The front bracket joins a spindle motor to its machine and carries the front bearing. Datum: flange face, z positive toward the shaft end; angles from horizontal.

- Machine: 150 h7 pilot, four 12 holes on a 185 circle at 45°.
- Bearing: in a steel sleeve, 68.09 outside and 18 long, from z = -34 to -16; 1,270 N radially.
- Bearing retainer: four M5 screws on a 78 circle at 45°, from behind.
- Shaft seal ring: 60.2 diameter to z = -3.5, then 54.2 to -14; it must not touch. A coupling may turn at z = 0.
- Stator core: 174 square, front face z = -56, with a 158 register 3 deep. Four M8 bolts on a 177 circle at 62° and every 90°. A pin, 8 thick and 3 proud, at 298°.
- Cooling air must reach paired ducts in the core's corners, outside radius 83.
- Coil end: diameters 103 to 144, forward to z = -19.
- Motor mass up to 30 kg; peak torque 23.5 N m; coolant splash.
- 3,000 a year.

The part is a flange, a bearing hub and an air inlet in one, so I cast it. Gravity die casting in A356 suits 3,000 a year and the thick bosses.

A 162 neck joins the 10 thick flange to a 5 thick duct plate. The 41 mm between them lets air in from all round to the eight duct openings. This waist cannot be drawn along the axis, so sand cores form it.

Four bosses on the neck hold the M8 threads, tapped 20 deep. Two run up to the flange and two stop short at z = -25.

The hub hangs from a 5.5 thick wall with eight ribs in front. Its 55 and 61 bores leave 0.4 round the seal ring, and its face lies 1.5 back, clear of a coupling. The 55 bore also leaves a shoulder for the bearing.

The 157.98 spigot is 2.8 high, so it stops 0.2 short of the register's floor. It is turned last, in one chucking with the sleeve's bore, so that bearing and stator share one axis.

The model, in FreeCAD:

```python
"""Front bracket."""

import math
import FreeCAD as App
import Part
from FreeCAD import Vector

BODY_W, BODY_CUT, BODY_R = 174, 28, 2  # chamfered square: across flats, corner cut, edge radius
FLANGE_W, FLANGE_CUT, FLANGE_T, FLANGE_BREAK = 175, 18, 10, 0.5
PILOT_D, PILOT_H = 150, 4  # motor flange 150 h7, four holes on a 185 circle
MOUNT_PCD, MOUNT_HOLE = 185, 12
NECK_D, NECK_FILLET, DUCT_PLATE_T, BOLT_ROOM_D = 162, 5, 5, 22
REGISTER_D, SPIGOT_H, COIL_ROOM_D = 158, 2.8, 151
REGISTER_PLAY, REGISTER_LEAD = 0.02, 0.3  # H7/j6, drawn home by the tie bolts; both registers are turned on the bonded core, true to its bore
TIE_PCD = 177
TIE_ANGLE = 62
TIE_D = 8
TIE_BOSS_D, TIE_BOSS_END = 16, -25
TIE_TAPPED, TIE_DRILLED = 20, 24
PIN_SOCKET_D, PIN_SOCKET = 8.5, 3.5  # diameter and depth; the core's pin stands in it and clocks the bracket
DUCT_INNER_R, DUCT_OUTER, DUCT_WEB, DUCT_HALF, DUCT_R = 83, 99, 4, 17, 3.5  # a pair of air ducts in each corner
X_CORE_FRONT = -56
BEARING_W = 16
X_FRONT_BEARING = -32
HUB_D, X_HUB_END, ABUTMENT_D = 92, -34, 55
X_HUB_FACE = -1.5  # set back, so that a coupling on the labyrinth ring turns clear of it
X_WALL_OUT, X_WALL_IN, LAND_D, X_LAND, PILOT_BORE, RIBS, RIB_T = -10, -15.5, 112, -4, 134, 8, 5  # ribbed front wall
RETAINER_PCD = 78
RETAINER_M = 5
RETAINER_TAPPED = 12
RETAINER_DRILLED = 14.5
LABYRINTH_D, LABYRINTH_STEP = 61, 4.5  # the bracket's counterbore
FRONT_SLEEVE_D = 68
ORIGIN, X_AXIS, Y_AXIS, Z_AXIS = Vector(0, 0, 0), Vector(1, 0, 0), Vector(0, 1, 0), Vector(0, 0, 1)


def tan(degrees):
    return math.tan(math.radians(degrees))


def polar(r, degrees):
    return (r * math.cos(math.radians(degrees)), r * math.sin(math.radians(degrees)))


def circle_of(pcd, count, first=0):
    return [polar(pcd / 2, first + 360 * k / count) for k in range(count)]


TIE_BOLTS = circle_of(TIE_PCD, 4, TIE_ANGLE)
PIN_HOLES = circle_of(TIE_PCD, 4, 90 - TIE_ANGLE)
PIN_AT = PIN_HOLES[-1]
RETAINER_SCREWS = circle_of(RETAINER_PCD, 4, 45)


def chamfered(contour):
    """A contour with each chamfer written out as its two corners."""
    out = []
    for k, p in enumerate(contour):
        if len(p) != 3:
            out.append(p)
            continue
        for q in (contour[k - 1], contour[(k + 1) % len(contour)]):
            dr, dz = (q[0] - p[0]) / 2, q[1] - p[1]
            f = p[2] / math.hypot(dr, dz)
            out.append((p[0] + 2 * dr * f, p[1] + dz * f))
    return out


def rounded_face(corners):
    """A face on a closed polygon of (point, radius) corners; radius 0 leaves a corner sharp."""
    bends = []
    for k, (p, r) in enumerate(corners):
        if not r:
            bends.append((p, None, p))
            continue
        a = (corners[k - 1][0] - p).normalize()
        b = (corners[(k + 1) % len(corners)][0] - p).normalize()
        half = a.getAngle(b) / 2
        reach = r / math.tan(half)
        middle = p + (a + b).normalize() * (r / math.sin(half) - r)
        bends.append((p + a * reach, middle, p + b * reach))
    edges = []
    for k, (start, middle, end) in enumerate(bends):
        if middle is not None:
            edges.append(Part.Arc(start, middle, end).toShape())
        edges.append(Part.LineSegment(end, bends[(k + 1) % len(bends)][0]).toShape())
    return Part.Face(Part.Wire(edges))


def half_section(contour):
    return rounded_face([(Vector(p[0] / 2, 0, p[1]), p[3] if len(p) == 4 else 0) for p in chamfered(contour)])


def octagon(width, cut):
    a, b = width / 2, width / 2 - cut
    return [(a, b), (b, a), (-b, a), (-a, b), (-a, -b), (-b, -a), (b, -a), (a, -b)]


def body_outline(z, width=BODY_W, cut=BODY_CUT, radius=BODY_R):
    return rounded_face([(Vector(x, y, z), radius) for x, y in octagon(width, cut)])


def ducts():
    """The air ducts of all four corners."""
    duct = Part.makeBox(DUCT_OUTER / 2, DUCT_HALF - DUCT_WEB / 2, DUCT_PLATE_T, Vector(DUCT_OUTER / 2, DUCT_WEB / 2, X_CORE_FRONT))
    duct = duct.cut(Part.makeCylinder(DUCT_INNER_R, DUCT_PLATE_T, Vector(0, 0, X_CORE_FRONT)))
    upright = [e for e in duct.Edges if abs(e.CenterOfMass.z - X_CORE_FRONT - DUCT_PLATE_T / 2) < 0.01]
    duct = duct.makeFillet(DUCT_R, upright)
    pair = (duct, duct.mirror(ORIGIN, Y_AXIS))
    return [d.rotated(ORIGIN, Z_AXIS, 45 + 90 * k) for k in range(4) for d in pair]


def rectangle(length, width, z):
    x, y = length / 2, width / 2
    return Part.makePolygon([Vector(-x, -y, z), Vector(x, -y, z), Vector(x, y, z), Vector(-x, y, z), Vector(-x, -y, z)])


def tap_drill(d):
    return {3: 2.5, 4: 3.3, 5: 4.2, 6: 5, 8: 6.8, 12: 10.8}[d]


def stepped_hole(d, depth, core, drilled):
    """A blind hole from z = 0 downward: its finished length, the drilled length and the drill's point."""
    section = half_section([(0, 0), (d, 0), (d, -depth), (core, -depth), (core, -drilled), (0, -drilled - core / 2 * tan(20))])
    return section.revolve(ORIGIN, Z_AXIS, 360)


def tapped_hole(d, tapped, drilled):
    return stepped_hole(d, tapped, tap_drill(d), drilled)


def facing_rear(hole, x, y, z):
    return hole.rotated(ORIGIN, X_AXIS, 180).translated(Vector(x, y, z))


X_NECK_END = X_CORE_FRONT + DUCT_PLATE_T
BRACKET_FRONT = [(ABUTMENT_D, -LABYRINTH_STEP, 0.5), (LABYRINTH_D, -LABYRINTH_STEP), (LABYRINTH_D, X_HUB_FACE, 0.5), (HUB_D, X_HUB_FACE), (HUB_D + 1, X_LAND, 0, 1.5),
                 (LAND_D, X_LAND, 0, 1.5), (LAND_D + 1, X_WALL_OUT, 0, 3), (PILOT_BORE - 1, X_WALL_OUT, 0, 3), (PILOT_BORE, PILOT_H), (PILOT_D, PILOT_H, 0.5), (PILOT_D, 0)]
BRACKET_NECK = [(FLANGE_W - 2, 0), (FLANGE_W - 2, -FLANGE_T), (NECK_D, -FLANGE_T, 0, NECK_FILLET), (NECK_D, X_NECK_END, 0, 2), (BODY_W - 2, X_NECK_END), (BODY_W - 2, X_CORE_FRONT)]
BRACKET_REAR = [(REGISTER_D - REGISTER_PLAY, X_CORE_FRONT), (REGISTER_D - REGISTER_PLAY, X_CORE_FRONT - SPIGOT_H, REGISTER_LEAD), (COIL_ROOM_D, X_CORE_FRONT - SPIGOT_H),
                (COIL_ROOM_D - 2.5, X_WALL_IN, 0, 3), (HUB_D + 1, X_WALL_IN, 0, 3), (HUB_D, X_HUB_END), (FRONT_SLEEVE_D, X_HUB_END, 0.5),
                (FRONT_SLEEVE_D, X_FRONT_BEARING + BEARING_W), (ABUTMENT_D, X_FRONT_BEARING + BEARING_W)]


def tie_boss(end):
    """A tie bolt's boss along +X, from the duct plate to end, blended into a strip of the neck."""
    x0, x1, r, z = TIE_PCD / 2 - TIE_BOSS_D, TIE_PCD / 2, TIE_BOSS_D / 2, X_NECK_END
    slot = Part.Wire([
        Part.LineSegment(Vector(x0, -r, z), Vector(x1, -r, z)).toShape(),
        Part.Arc(Vector(x1, -r, z), Vector(x1 + r, 0, z), Vector(x1, r, z)).toShape(),
        Part.LineSegment(Vector(x1, r, z), Vector(x0, r, z)).toShape(),
        Part.Arc(Vector(x0, r, z), Vector(x0 - r, 0, z), Vector(x0, -r, z)).toShape(),
    ])
    post = Part.Face(slot).extrude(Vector(0, 0, end - X_NECK_END))
    if end < -FLANGE_T:
        post = post.makeFillet(4, [e for e in post.Edges if abs(e.CenterOfMass.z - end) < 0.01])

    neck = Part.makeCylinder(NECK_D / 2, -FLANGE_T - X_NECK_END, Vector(0, 0, X_NECK_END))
    neck.rotate(ORIGIN, Z_AXIS, 180)  # seam away from the boss
    boss = neck.fuse(post).removeSplitter()

    def on_neck(e):
        p = e.valueAt((e.FirstParameter + e.LastParameter) / 2)
        return p.x > 0 and abs(math.hypot(p.x, p.y) - NECK_D / 2) < 0.01 and X_NECK_END + 0.1 < p.z < -FLANGE_T - 0.1

    boss = boss.makeFillet(2, [e for e in boss.Edges if on_neck(e)])
    height = -3 * X_NECK_END
    boss = boss.cut(Part.makeCylinder(NECK_D / 2 - 2, height, Vector(0, 0, -height / 2)))
    width = TIE_BOSS_D + 8
    return boss.common(Part.makeBox(2 * TIE_BOSS_D, width, height, Vector(TIE_PCD / 2 - TIE_BOSS_D, -width / 2, -height / 2)))


def bracket_body(contour):
    """The bracket's cast shape about a contour."""
    body = half_section(contour).revolve(ORIGIN, Z_AXIS, 360)
    for outline, z0, z1 in ((body_outline(-FLANGE_T, FLANGE_W, FLANGE_CUT), -FLANGE_T, 0), (body_outline(X_CORE_FRONT), X_CORE_FRONT, X_NECK_END)):
        plate = outline.extrude(Vector(0, 0, z1 - z0))
        plate = plate.cut(Part.makeCylinder(NECK_D / 2, z1 - z0, Vector(0, 0, z0)))
        body = body.fuse(plate).removeSplitter()

    long, short = tie_boss(-FLANGE_T), tie_boss(TIE_BOSS_END)
    bosses = [boss.rotated(ORIGIN, Z_AXIS, TIE_ANGLE + 90 * k) for k, boss in enumerate((long, short, long, short))]
    body = body.multiFuse(bosses).removeSplitter()

    rib_l, rib_h = (PILOT_BORE - LAND_D) / 2 + 4, X_LAND - X_WALL_OUT
    spread = 2 * rib_h * tan(3)
    rib = Part.makeLoft([rectangle(rib_l, RIB_T, X_LAND - 1), rectangle(rib_l + spread, RIB_T + spread, X_LAND - 1 - rib_h)], True, True)
    rib.translate(Vector((LAND_D + PILOT_BORE) / 4, 0, 0))
    body = body.multiFuse([rib.rotated(ORIGIN, Z_AXIS, 360 * k / RIBS) for k in range(RIBS)]).removeSplitter()

    # flat seats for the mounting bolts
    seats = [Part.makeCylinder(BOLT_ROOM_D / 2, NECK_FILLET, Vector(x, y, -FLANGE_T - NECK_FILLET)) for x, y in circle_of(MOUNT_PCD, 4, 45)]
    return body.cut(seats).removeSplitter()


tie_hole, retainer_hole = tapped_hole(TIE_D, TIE_TAPPED, TIE_DRILLED), tapped_hole(RETAINER_M, RETAINER_TAPPED, RETAINER_DRILLED)
bracket = bracket_body(BRACKET_FRONT + BRACKET_NECK + BRACKET_REAR)
bracket = bracket.cut(ducts())
bracket = bracket.cut([Part.makeCylinder(MOUNT_HOLE / 2, FLANGE_T, Vector(x, y, -FLANGE_T)) for x, y in circle_of(MOUNT_PCD, 4, 45)])
bracket = bracket.cut([facing_rear(retainer_hole, x, y, X_HUB_END) for x, y in RETAINER_SCREWS])
bracket = bracket.cut([facing_rear(tie_hole, x, y, X_CORE_FRONT) for x, y in TIE_BOLTS])
bracket = bracket.cut(Part.makeCylinder(PIN_SOCKET_D / 2, PIN_SOCKET, Vector(*PIN_AT, X_CORE_FRONT)))
bracket = bracket.removeSplitter()
flange_faces = [f for f in bracket.Faces if f.BoundBox.ZLength < 0.01 and abs(f.CenterOfMass.z) < 0.01]
flange_face = max(flange_faces, key=lambda f: f.Area)
bracket = bracket.makeChamfer(FLANGE_BREAK, flange_face.OuterWire.Edges)

result = bracket
Part.show(result)
```
